Inside a chuck, this ring holds a rotating draw nut against the back of a sliding wedge and passes on its 23.2 kN pull. From the wedge's rear seat as datum, the space is 106 mm across and 14 mm deep; the draw nut has a flange 72 mm across and 5 mm thick, then a 66 mm body, and two jaw hooks 33 mm wide pass through on opposite sides, from 39.1 mm off the axis outward. The wedge offers six M8 threads on 89 mm, at 40, 90, 140, 220, 270 and 320 degrees from the hooks' line, for screws 16 mm long; a 4 mm ball with its spring and M5 set screw must also press inward on the draw nut 9.3 mm behind the datum, at 65 degrees. Build 600 a year, for greasy surroundings.

Shear is low here: the shelf behind the flange is 8.2 mm thick and sheared at 23,200 / (π x 72.5 x 8.2) = 12 MPa. Bending beside the notches is higher, so it is tempered 42CrMo4 hollow bar, turned, notched and drilled.

The ring is 13.5 mm thick, 0.5 mm short of the space, so it never touches the wedge's end stop. Its pocket is 72.5 mm across and 5.3 mm deep, which leaves the flange 0.3 mm to turn freely. The seat and pocket are cut in one chucking to keep them true.

Two notches 42 mm wide start 38.5 mm from the axis and clear the hooks by 0.6 mm on the inside.

The screw heads are sunk 8.5 mm. This hides them and leaves 5 mm of steel under each, so 11 mm of screw enters the wedge. A radial M5 hole holds the ball, spring and set screw; the wall around the ring covers its outer end.

CAD program (CadQuery, mm):

```python
"""Plunger nut."""

from math import cos, radians, sin
import cadquery as cq

edge = 0.5  # broken edges
room = 0.5
loose = 0.3  # against faces that are hardened and not ground
TAP_DRILL = {4: 3.3, 5: 4.2, 6: 5, 8: 6.8, 10: 8.5, 12: 10.2}
CLEARANCE = {5: 5.5, 6: 6.6, 8: 9, 12: 13.5}
skirt_bore = 106
ring_t, ring_notch_x, ring_notch_w, ring_notch_r = 13.5, 38.5, 42, 5
ring_circle, ring_angles = 89, (40, 90, 140, 220, 270, 320)
ring_m = 8
ring_cbore = 14
ring_cbore_depth = 8.5
nut_d = 66
flange_d = 72
flange_t = 5
detent_angle = 65
detent_z = -9.3
detent_m = 5
detent_tap = 7


def on_circle(d, angles):
    return [(d / 2 * cos(radians(a)), d / 2 * sin(radians(a))) for a in angles]


r, bore, pocket = (skirt_bore - loose) / 2, (nut_d + room) / 2, (flange_d + room) / 2
ring = (
    cq.Workplane("XZ")
    .polyline([(pocket, 0), (r - 2 * edge, 0), (r, -2 * edge), (r, edge - ring_t), (r - edge, -ring_t), (bore, -ring_t),
               (bore, -flange_t - loose), (pocket, -flange_t - loose)])
    .close()
    .revolve(360, (0, 0, 0), (0, 1, 0))
)

# room for the hooks
notches = (
    cq.Workplane("XY")
    .pushPoints([(ring_notch_x + r / 2, 0), (-ring_notch_x - r / 2, 0)])
    .rect(r, ring_notch_w)
    .extrude(-ring_t)
    .edges("|Z")
    .fillet(ring_notch_r)
)
ring = ring.cut(notches)

ring = (
    ring.faces("<Z")
    .workplane(origin=(0, 0, 0))
    .pushPoints(on_circle(ring_circle, ring_angles))
    .cboreHole(CLEARANCE[ring_m], ring_cbore, ring_cbore_depth)
)

# A tapped hole, with its countersink, drilled through to the bore
thread_r, drill_r, drill_depth = detent_m / 2, TAP_DRILL[detent_m] / 2, r - bore + room
detent = (
    cq.Workplane("XY", origin=(r, 0, detent_z))
    .polyline([(0, 0), (0, thread_r + edge), (-edge, thread_r), (-detent_tap, thread_r),
               (-detent_tap, drill_r), (-drill_depth, drill_r), (-drill_depth, 0)])
    .close()
    .revolve(360, (0, 0, 0), (1, 0, 0))
    .rotate((0, 0, 0), (0, 0, 1), detent_angle)
)

result = ring.cut(detent)
```
